Inside a hand valve for gas at 207 bar, this ring clamps a stack of five foils by the rim and keeps the gas from lifting them too hard against the stem. The foils are 20 mm across, with a flat rim outside 18 mm and a dome inside it 0.6 mm high, of 67.8 mm radius; from above, a bonnet presses on the ring between 15.6 and 20 mm diameter, and a loose button of 8 mm diameter and 3.43 mm height must slide through its middle to reach the foils. The stem's 15 mm collar comes down with the button and must land on the ring after 0.53 mm, to limit how far the plastic seat is crushed (0.12 mm), over 3,000 shut-offs at -40 to +74 °C; the ring stays outside the gas, proof is 310 bar, and 2,000 are needed a year.

Gas on the whole 18 mm opening would push up with 254 mm² × 20.7 MPa = 5.3 kN. The ring's underside therefore has the foils' own radius of 67.8 mm and backs the open dome everywhere but in its 8.2 mm bore. Only 53 mm² × 20.7 = 1.1 kN is left for the stem, and the ring passes the other 4.2 kN to the bonnet. The bore gives the 8 mm button 0.1 mm all round.

A flat rim 1 mm wide presses the foils onto their land. The top is flat too, as it carries the bonnet outside and stops the stem's collar inside.

That stop makes the 3.5 mm height critical. On the open dome the button's top stands 0.6 + 3.43 = 4.03 mm above the ring's underside, and the 0.53 mm of travel leaves 3.5 mm for the ring. The seat is crushed by only 0.12 mm, so I hold the height to 0.02 mm. For the same reason the ring is 17-4PH hardened to 40 HRC, so that 3,000 landings do not wear it down. It is turned, since every face is round about one axis, then hardened, tumbled and passivated.

The model, in FreeCAD:

```python
"""Clamp ring."""

import FreeCAD as App
import Part
from FreeCAD import Vector

EDGE = 0.3
FOIL_D = 20
FOIL_FREE = 18
DOME = 0.6
DOME_R = ((FOIL_FREE / 2) ** 2 + DOME ** 2) / (2 * DOME)
RING_H, RING_BORE = 3.5, 8.2

ring = Part.makeCylinder(FOIL_D / 2, RING_H)
top_rim = [e for e in ring.Edges if e.CenterOfMass.z > RING_H - 0.01]
ring = ring.makeChamfer(EDGE, top_rim)
ring = ring.cut(Part.makeCylinder(RING_BORE / 2, RING_H + 2, Vector(0, 0, -1)))
ring = ring.cut(Part.makeSphere(DOME_R, Vector(0, 0, DOME - DOME_R)))  # backs the dome against the gas

result = ring
Part.show(result)
```
